Cover of a table-top air pump unit; it carries the controls. Datum: case centre at table level, z up, mm.
- Bottom shell: 170 × 131 outline at z 18, bowed sides, corners cut from (±65,±61) to (±83,±45). Its tongue is 2 high, 1.2 inside the outline. Pillars at (±64,±49) reach z 44, with 2.9 mm screws from below.
- Control board: top face z 56.8, 2.2 mm screws at (-68,-32) (-68,10) (68,-32) (68,20) (6,-32) (16,38). A light mask 6 high stands on it.
- Touch sheet, 1 thick, flush at z 66. Springs of 8 mm at (-59,37) (-43,37) (-27,37) (-11,37) (-35,18) (12,16) (17,-12) (29,-23) (45,-22) (61,-14) (31,32) (44,32) (57,32). Display: x -61 to -9.5, y -35.5 to 3.
- Air socket, +y side: bezel 58 wide, up to z 46; flange 66 wide, up to z 48.5, back at y 59.5, pushed by hand.
- USB-C, -x end: 9.6 wide, up to z 19.8.
- Speaker, -y side: 28 across, centre z 27.
- 20,000 a year; 0.8 m parcel drops.

The controls hang from the roof, so that the cover closes over the case as one finished unit. At this volume it is moulded in ABS, parted at the seam, with 2.2 mm walls and 1° of draft. The seam is rebated to half the wall, so the lower tongue locates it.

The roof is 3.2 mm thick and sunk 1.05 mm for the touch sheet, which hides the 8.6 mm spring holes and the display window. It also hides 4 mm corings above the four screw bosses; these keep the thick roots from sinking and meet the 2.4 mm pilots.

Six slimmer bosses end at z 56.8, which leaves exactly the mask's 6 mm below the roof. Two angled guides stand 0.25 to 0.3 mm behind the socket's flange, their draft included, and take the push of the plug. Their chamfered tips find it as the case closes.

The socket and USB openings are notches in the seam, so they need no slide. Only the speaker's 1 mm holes do.

The part in CadQuery (millimetres):

```python
"""Upper shell."""

import math
import cadquery as cq

LONG_END, SHORT_END, HALF_L, HALF_W, CORNER_R = (65, 61), (83, 45), 85, 65.5, 6  # where the bowed sides meet the chamfers
SEAM_Z = 18
TOP_Z = 66
WALL = 2.2
DRAFT = 1
EDGE_R = 2.4
CEILING_Z = TOP_Z - 3.2
LIP_H = 2
PANEL_T, PANEL_INSET = 1, 3.5
VENT_R, VENT_Z, VENT_D, VENT_PITCH = 19.5, 23, 1, 2.5
USB_W = 9.6
USB_Z1 = 19.8
PILLARS, PILLAR_Z = [(x, y) for x in (-64, 64) for y in (-49, 49)], 44
KEYS = [(-59, 37), (-43, 37), (-27, 37), (-11, 37), (-35, 18), (12, 16), (17, -12), (29, -23), (45, -22), (61, -14), (31, 32), (44, 32), (57, 32)]
KEY_D = 8.6
WINDOW = (-61, -9.5, -35.5, 3)
BOARD_T = 1.6
CONTROL_Z = 55.2
CONTROL_SCREWS = [(-68, -32), (-68, 10), (68, -32), (68, 20), (6, -32), (16, 38)]
SMALL_BOSS_D = 4.6
SMALL_PILOT = 1.8
BOSS_D = 5.8
PILOT = 2.4
PORT_Z = 34
SOCKET_Y = 61.5
SOCKET_T = 2
SOCKET_HALF = 33
BEZEL_HALF = 29
BEZEL_TOP = 46
GUIDE_T = 1.8


def plan(inset=0, z=0):
    """The unit from above: four bowed sides and four chamfers."""
    (a, b), (c, d) = LONG_END, SHORT_END
    outline = (
        cq.Workplane("XY", origin=(0, 0, z))
        .moveTo(-a, -b)
        .threePointArc((0, -HALF_W), (a, -b))
        .lineTo(c, -d)
        .threePointArc((HALF_L, 0), (c, d))
        .lineTo(a, b)
        .threePointArc((0, HALF_W), (-a, b))
        .lineTo(-c, d)
        .threePointArc((-HALF_L, 0), (-c, -d))
        .close()
        .val()
    )
    face = cq.Face.makeFromWires(outline)
    outline = face.fillet2D(CORNER_R, face.Vertices()).outerWire()
    if inset:
        outline = outline.offset2D(-inset)[0]
    return cq.Workplane("XY", origin=(0, 0, z)).add(outline).toPending()


def tub(inset, z, draft, edge):
    """The plan, drawn with draft from the seam up to z."""
    return plan(inset, SEAM_Z).extrude(z - SEAM_Z, taper=draft).faces(">Z").edges().fillet(edge)


def cones(points, z0, z1, d0, d1):
    cone = cq.Solid.makeCone(d0 / 2, d1 / 2, abs(z1 - z0), cq.Vector(0, 0, z0), cq.Vector(0, 0, z1 - z0))
    return cq.Workplane("XY").pushPoints(points).eachpoint(lambda loc: cone.moved(loc))


def bosses(points, z_root, z_tip, d):
    """d across at the tip, with draft."""
    return cones(points, z_tip, z_root, d, d + 2 * abs(z_root - z_tip) * math.tan(math.radians(0.6)))


def bores(points, z_mouth, z_end, d):
    """d across at the mouth, with draft."""
    return cones(points, z_mouth, z_end, d, d - 2 * abs(z_end - z_mouth) * math.tan(math.radians(0.6)))


def rib(x0, x1, y0, y1, z_root, z_tip, draft=0.6):
    """These sizes at its root, with draft."""
    return (
        cq.Workplane("XY", origin=((x0 + x1) / 2, (y0 + y1) / 2, z_root))
        .rect(abs(x1 - x0), abs(y1 - y0))
        .extrude(z_tip - z_root, taper=draft)
    )


def vent_pins():
    rows = [(k, SEAM_Z + LIP_H + 1.8 + k * VENT_PITCH * 0.866) for k in range(10)]
    spots = [((i + k % 2 / 2) * VENT_PITCH, z) for k, z in rows for i in range(-8, 9)]
    return (
        cq.Workplane("XZ", origin=(0, -HALF_W - 2, 0))
        .pushPoints([(x, z) for x, z in spots if math.hypot(x, z - VENT_Z) < VENT_R])
        .circle(VENT_D / 2)
        .extrude(-(WALL + 4))
    )


def socket_guides(z_root, z_tip, y_wall):
    """Two angles in each shell stand behind the socket's flange, and take the push of the plug. Their tips are chamfered to lead it in."""
    back, side, low = SOCKET_Y - SOCKET_T - 0.1, SOCKET_HALF + 0.1, z_tip + math.copysign(3, z_root - z_tip)
    lead_in = (
        cq.Workplane("XY", origin=(0, HALF_W, low))
        .rect(2 * side, 2 * (HALF_W - back))
        .workplane(offset=z_tip - low)
        .rect(2 * (side + 0.9), 2 * (HALF_W - back + 0.9))
        .loft()
    )
    return (
        rib(SOCKET_HALF - 4, side + GUIDE_T, back - GUIDE_T, back, z_root, z_tip)
        .union(rib(side, side + GUIDE_T, back - GUIDE_T, y_wall, z_root, z_tip))
        .cut(lead_in)
        .mirror("YZ", union=True)
    )


part = (
    tub(0, TOP_Z, DRAFT, EDGE_R)
    .cut(tub(WALL, CEILING_Z, DRAFT, 1))
    .cut(plan(WALL / 2, SEAM_Z).extrude(LIP_H + 0.2))
    .cut(plan(PANEL_INSET, TOP_Z).extrude(-PANEL_T - 0.05))
)

part = (
    part.union(bosses(PILLARS, CEILING_Z, PILLAR_Z, BOSS_D))
    .cut(bores(PILLARS, TOP_Z, PILLAR_Z + 10, 4))
    .cut(bores(PILLARS, PILLAR_Z, PILLAR_Z + 11, PILOT))
    .union(bosses(CONTROL_SCREWS, CEILING_Z, CONTROL_Z + BOARD_T, SMALL_BOSS_D))
    .cut(bores(CONTROL_SCREWS, CONTROL_Z + BOARD_T, CEILING_Z - 0.2, SMALL_PILOT))
    .union(socket_guides(CEILING_Z, PORT_Z + 8, SOCKET_Y + 0.8))
)

x0, x1, y0, y1 = WINDOW
keys = cq.Workplane("XY", origin=(0, 0, CEILING_Z)).pushPoints(KEYS).circle(KEY_D / 2).extrude(TOP_Z - CEILING_Z)
window = cq.Workplane("XY", origin=(x0, y0, CEILING_Z)).box(x1 - x0, y1 - y0, TOP_Z - CEILING_Z, centered=False)
part = part.cut(keys).cut(window)

# For the air socket and the USB-C inlet.
part = (
    part.cut(rib(-BEZEL_HALF - 0.4, BEZEL_HALF + 0.4, HALF_W - 6, HALF_W + 4, SEAM_Z, BEZEL_TOP + 0.1))
    .cut(rib(-HALF_L - 4, -HALF_L + 6, -USB_W / 2, USB_W / 2, SEAM_Z, USB_Z1))
    .cut(vent_pins())
)

result = part
```
